The back of a bench instrument holds its connections and closes the case between side panels 243 mm apart; 300 a year. Positions are across from the middle, then up from the bench. M4 screws fix it to the floor at 0 and ±95, 26 up, and to rails at ±108, 248 and 268 up. It carries an 80 mm fan at (-30, 170) with holes 71.5 apart, a C14 inlet at (72, 92) with a 27.5 × 47.5 cut-out and M3 screws at ±20, and USB and Ethernet sockets at (42, 222) and (42, 192), with openings 15 × 8 and 16 × 14 and M3 screws at ±15. A bag-pole socket has M4 screws at 104 across, 187 and 223 up, the upper pulled with 65 N. A shield inside is screwed on at ±60, 50 up. The deck's edge is 291 up. Fingers must not reach the fan.

Every opening is flat work, so the panel is laser-cut from 2 mm DC01, bent and zinc plated. It runs from 12 to 289 mm above the bench, 2 mm below the deck's edge, and is 242.4 mm wide, which leaves 0.3 mm to each side panel. Flanges folded forward along both sides stiffen it, also close to the pole socket's screws. They stop at 226, below the rail joints.

The fan's guard is cut into the sheet itself: eleven slots 4 mm wide, too narrow for a finger, with 2.5 mm bars between them. They leave about 2,600 mm² open.

The inlet's screw holes are 4.2 mm, for pressed-in M3 nuts, because nothing behind the panel has a thread for its screws, and a loose nut that came off would fall among the mains tabs. The other fixings pass through plain clearance holes; the fan's screws take loose lock nuts behind its flange.

CAD program (FreeCAD, mm):

```python
"""Rear panel."""

import math
import FreeCAD as App
import Part
from FreeCAD import Vector

SIDES = (-1, 1)
CLEAR = {2.5: 2.9, 3: 3.4, 4: 4.5, 5: 5.5, 6: 6.6}  # clearance holes
CLINCH_HOLE = {3: 4.2, 4: 5.4, 5: 6.4}
PANEL_Y = 121.5
SHEET = 2  # bend radius = thickness
FLOOR_Z = 12
REAR_PANEL_X = 294
BULKHEAD_TOP = 230
FLANGE_Y = 108
SHIELD_Z = 58
SHIELD = (168, 106, 16)
FAN_AT, INLET_AT, POLE_AT = (-30, 170), (72, 92), (104, 205)  # y, z on the rear panel
JACKS = {"USB": (42, 222), "Ethernet": (42, 192)}
JACK_SCREW, JACK_HOLE = 15, {"USB": (15, 8), "Ethernet": (16, 14)}
POLE_SCREW = 18

X, Y, Z = Vector(1, 0, 0), Vector(0, 1, 0), Vector(0, 0, 1)


def drill(places, d):
    return [Part.makeCylinder(d / 2, SHEET, Vector(REAR_PANEL_X, y, z), X) for y, z in places]


def slot(at, width, height):
    """A slot through the panel, rounded at both ends."""
    r = height / 2
    a = width / 2 - r

    def point(y, z):
        return Vector(REAR_PANEL_X, at[0] + y, at[1] + z)

    wire = Part.Wire([
        Part.LineSegment(point(-a, -r), point(a, -r)).toShape(),
        Part.Arc(point(a, -r), point(a + r, 0), point(a, r)).toShape(),
        Part.LineSegment(point(a, r), point(-a, r)).toShape(),
        Part.Arc(point(-a, r), point(-a - r, 0), point(-a, -r)).toShape(),
    ])
    return Part.Face(wire).extrude(X * SHEET)


def rounded_opening(at, width, height, radius):
    """A rectangular opening through the panel with rounded corners."""
    corner = Vector(REAR_PANEL_X, at[0] - width / 2, at[1] - height / 2)
    box = Part.makeBox(SHEET, width, height, corner)
    return box.makeFillet(radius, [e for e in box.Edges if e.BoundBox.XLength > SHEET / 2])


def flange(a, b, out, up, t, length):
    """Folds a flange from the edge a-b of a sheet's outer face: it leaves toward out and turns toward up."""
    def point(u, v):
        return a + out * u + up * v

    def middle(r):
        return point(r * math.sin(math.radians(45)), 2 * t - r * math.cos(math.radians(45)))

    inner, outer = point(t, 2 * t), point(2 * t, 2 * t)
    inner_end, outer_end = point(t, 2 * t + length), point(2 * t, 2 * t + length)
    section = Part.Wire([
        Part.Arc(point(0, 0), middle(2 * t), outer).toShape(),
        Part.LineSegment(outer, outer_end).toShape(),
        Part.LineSegment(outer_end, inner_end).toShape(),
        Part.LineSegment(inner_end, inner).toShape(),
        Part.Arc(inner, middle(t), point(0, t)).toShape(),
        Part.LineSegment(point(0, t), point(0, 0)).toShape(),
    ])
    return Part.Face(section).extrude(b - a)


REAR_LOW_SCREWS = [(y, 26) for y in (-95, 0, 95)]
REAR_HIGH_SCREWS = [(s * FLANGE_Y, z) for s in SIDES for z in (248, 268)]
FAN_SCREWS = [(FAN_AT[0] + a * 35.75, FAN_AT[1] + b * 35.75) for a in SIDES for b in SIDES]
INLET_SCREWS = [(INLET_AT[0] + s * 20, INLET_AT[1]) for s in SIDES]
JACK_SCREWS = [(y + s * JACK_SCREW, z) for y, z in JACKS.values() for s in SIDES]
SHIELD_SCREWS = [(s * 60, SHIELD_Z - SHIELD[2] / 2) for s in SIDES]
POLE_SCREWS = [(POLE_AT[0], POLE_AT[1] + s * POLE_SCREW) for s in SIDES]


def make_rear_panel():
    x, half = REAR_PANEL_X + SHEET, PANEL_Y - 0.3
    fold = half - 2 * SHEET
    edge = [(fold, FLOOR_Z), (fold, BULKHEAD_TOP), (half, BULKHEAD_TOP + 4), (half, 289)]
    outline = edge + [(-y, z) for y, z in edge[::-1]]
    points = [Vector(REAR_PANEL_X, y, z) for y, z in outline + outline[:1]]
    panel = Part.Face(Part.makePolygon(points)).extrude(X * SHEET)

    flanges = [
        flange(Vector(x, s * fold, FLOOR_Z + 24), Vector(x, s * fold, BULKHEAD_TOP - 4), Y * s, -X, SHEET, 12)
        for s in SIDES
    ]
    panel = panel.multiFuse(flanges).removeSplitter()

    cuts = []
    for k in range(-5, 6):  # grille
        width = round(2 * math.sqrt(38 ** 2 - (6.5 * k) ** 2)) - 2
        cuts.append(slot((FAN_AT[0], FAN_AT[1] + 6.5 * k), width, 4))
    cuts.append(rounded_opening(INLET_AT, 27.5, 47.5, 1))  # IEC 60320 C14 inlet
    for name, at in JACKS.items():
        cuts.append(rounded_opening(at, *JACK_HOLE[name], 1))
    cuts += drill(REAR_LOW_SCREWS + REAR_HIGH_SCREWS + FAN_SCREWS + POLE_SCREWS + SHIELD_SCREWS, CLEAR[4])
    cuts += drill(JACK_SCREWS, CLEAR[3])
    cuts += drill(INLET_SCREWS, CLINCH_HOLE[3])
    return panel.cut(cuts)


result = make_rear_panel()
Part.show(result)
```
